- Holds the handles of nail nippers shut, then gets out of the way. 10,000 a year; steam at 134 °C.
- Datum: hinge pin centre, nippers shut; x right, y toward the jaws; mm.
- Hinge: 1.5 pin across a slot 1.7 wide in the right handle. The slot's flat floor is 4.05 from the pin, square to a line 25° below +x.
- Catch: 1.5 pin at (−23.2, 0), pulled toward −x with 3.4 N. Squeezing brings it 1 mm closer per 45 N; release must take 50 N at most.
- Spring: a 1.2 wire along the slot's floor presses toward the hinge with 7 to 10 N. It comes from the jaws' side and ends 1.6 past the pin, measured along the floor. It must throw the bar about 99° clockwise, against the right handle.
- The wire's loop reaches in to x 3.0 near y 14; the parked bar must clear it.
- The handles end at y −4.7; stand out 2 mm at most behind them.
- A knock must not free it.

Two opposite demands shape this bar: a knock must not free it, but a squeeze must. The hook has a 1.8 mm pocket with a lip reaching 0.9 mm round the catch pin. The bar can't swing off until the pin moves in by that much, about 40 N of squeeze.

The heel does the rest. Its flat lies 2.65 mm from the hinge and ends 1.35 mm to one side of it, so 10 N from the wire turns the bar toward open with about 13 N·mm. A rounded cam falls away from there to keep it turning. A spur 0.15 mm short of the slot's floor stops the bar swinging outward.

The body is an arc 6.5 mm wide. Its R35 hollow edge bridges the wire's loop when parked, and its back stands 1.5 mm behind the handles when latched. Flat throughout, it is blanked from 1.5 mm 420 stainless, drilled 1.6 mm for the hinge, and hardened against wear at cam and lip.

The part in OpenSCAD (millimetres):

```openscad
// Latch bar.

$fn = 96;
bar_fn = 1440;  // for the long arcs of the bar

bar_centre = [-10.6, 35.3];
bar_r = 35;
bar_w = 6.5;
belly_angle = 13;
belly_round = [1.2, 0.8];
hinge_x = 11.6;
bar_t = 1.5;
bar_hole = 1.6;
hook_x = -25.8;
hook_depth = 2.4;
hook_d = 1.8;
hook_lip = 0.9;
hook_roof = 12;
hook_top_round = 1.5;
lip_round = 0.3;
cam_high = 2.65;
cam_arm = 1.35;
cam_arcs = [[3.7, 45], [1.8, 52]];  // radius, turn
cam_top_round = 1.5;
spur_y = -2.2;
spur_w = 1.4;
spur_gap = 0.15;
lug_floor = 4.05;
floor_angle = 25;
pin_d = 1.5;

// Unit vector at an angle from +x
function way(angle) = [cos(angle), sin(angle)];

// Angle of a vector from +x
function angle_of(v) = atan2(v.y, v.x);

// Points along an arc, in the direction from start to end
function arc(centre, r, start, end, fn = $fn) =
    let (steps = max(2, ceil(abs(end - start) * fn / 360)))
    [for (i = [0:steps]) centre + r * way(start + (end - start) * i / steps)];

// Rounded corner at a point between straight edges from a and to b
function corner(a, at, b, r) =
    let (
        heading = angle_of(at - a),
        turn = (angle_of(b - at) - heading + 540) % 360 - 180,
        side = sign(turn),
        centre = at + way(heading + turn / 2 + side * 90) * r / cos(turn / 2),
        start = heading - side * 90
    )
    arc(centre, r, start, start + turn);

// Where a line through p, followed along its heading, leaves a circle
function leave(p, heading, centre, r) =
    let (u = way(heading), w = centre - p)
    p + u * (w * u + sqrt(r * r - pow(cross(u, w), 2)));

belly_r = bar_r + bar_w;
belly = [for (k = [-1, 1]) bar_centre + way(k * belly_angle - 90) * belly_r];

// Hook: its lip reaches round the catch pin, and passes it only when the handles are squeezed
pocket = [(hook_d - pin_d) / 2 - 2 * hinge_x, 0];
lip = pocket.x - hook_d / 2 + hook_lip;
roof = pocket + way(90 - hook_roof) * (hook_d / 2);
throat = roof + way(-hook_roof) * 2;
hook = [[[hook_x, -hook_depth], 1.5], [[lip, -hook_depth], 0.8], [throat, 0.8]];

// Heel: a spur that stops on the slot's floor, and a falling cam by which the spring throws the bar open
spur_x = lug_floor - spur_gap;
heel = [
    for (c = [
        [0.5, -3, 0.9],
        [spur_x, spur_y - spur_w, 0.6],
        [spur_x, spur_y, 0.6],
        [cam_high, spur_y, 0.5]
    ])
    [way(-floor_angle) * c[0] + way(90 - floor_angle) * c[1], c[2]]
];
cam_start = way(-floor_angle) * cam_high - way(90 - floor_angle) * cam_arm;
heel_path = [belly[1], for (c = heel) c[0], cam_start];

// Cam: two arcs that run into each other, then a straight
cam_r1 = cam_arcs[0][0];
cam_r2 = cam_arcs[1][0];
cam_a0 = -floor_angle;
cam_a1 = cam_a0 + cam_arcs[0][1];
cam_a2 = cam_a1 + cam_arcs[1][1];
cam_centre1 = cam_start - way(cam_a0) * cam_r1;
cam_centre2 = cam_centre1 + way(cam_a1) * (cam_r1 - cam_r2);

// Centres of the roundings where a straight edge meets an arc
lip_centre = leave([lip - lip_round, 0], -90, pocket, hook_d / 2 + lip_round);
throat_heading = angle_of(belly[0] - throat);
belly_start = leave(throat + way(throat_heading + 90) * belly_round[0],
    throat_heading, bar_centre, belly_r - belly_round[0]);
heel_heading = angle_of(heel[0][0] - belly[1]);
belly_end = leave(belly[1] + way(heel_heading + 90) * belly_round[1],
    heel_heading + 180, bar_centre, belly_r - belly_round[1]);
cam_top = leave(cam_centre2 + way(cam_a2) * (cam_r2 - cam_top_round),
    cam_a2 - 90, bar_centre, bar_r + cam_top_round);
hook_top = leave([hook_x + hook_top_round, 0], -90, bar_centre, bar_r + hook_top_round);

outline = concat(
    // Hook
    corner([hook_x, 0], hook[0][0], hook[1][0], hook[0][1]),
    corner(hook[0][0], hook[1][0], [lip, 0], hook[1][1]),
    arc(lip_centre, lip_round, 0, angle_of(pocket - lip_centre)),
    arc(pocket, hook_d / 2, angle_of(lip_centre - pocket), -270 - hook_roof),
    corner(roof, hook[2][0], belly[0], hook[2][1]),
    // Belly
    arc(belly_start, belly_round[0], throat_heading - 90, angle_of(belly_start - bar_centre)),
    arc(bar_centre, belly_r, angle_of(belly_start - bar_centre), angle_of(belly_end - bar_centre), bar_fn),
    arc(belly_end, belly_round[1], angle_of(belly_end - bar_centre), heel_heading - 90),
    // Heel
    [for (i = [0:len(heel) - 1])
        each corner(heel_path[i], heel_path[i + 1], heel_path[i + 2], heel[i][1])],
    arc(cam_centre1, cam_r1, cam_a0, cam_a1),
    arc(cam_centre2, cam_r2, cam_a1, cam_a2),
    arc(cam_top, cam_top_round, cam_a2, angle_of(bar_centre - cam_top)),
    // Inner edge of the bar, back to the hook
    arc(bar_centre, bar_r, angle_of(cam_top - bar_centre), angle_of(hook_top - bar_centre), bar_fn),
    arc(hook_top, hook_top_round, angle_of(bar_centre - hook_top), 180)
);

module latch_bar() {
    linear_extrude(height = bar_t, center = true)
        difference() {
            polygon(outline);
            circle(d = bar_hole);
        }
}

latch_bar();
```
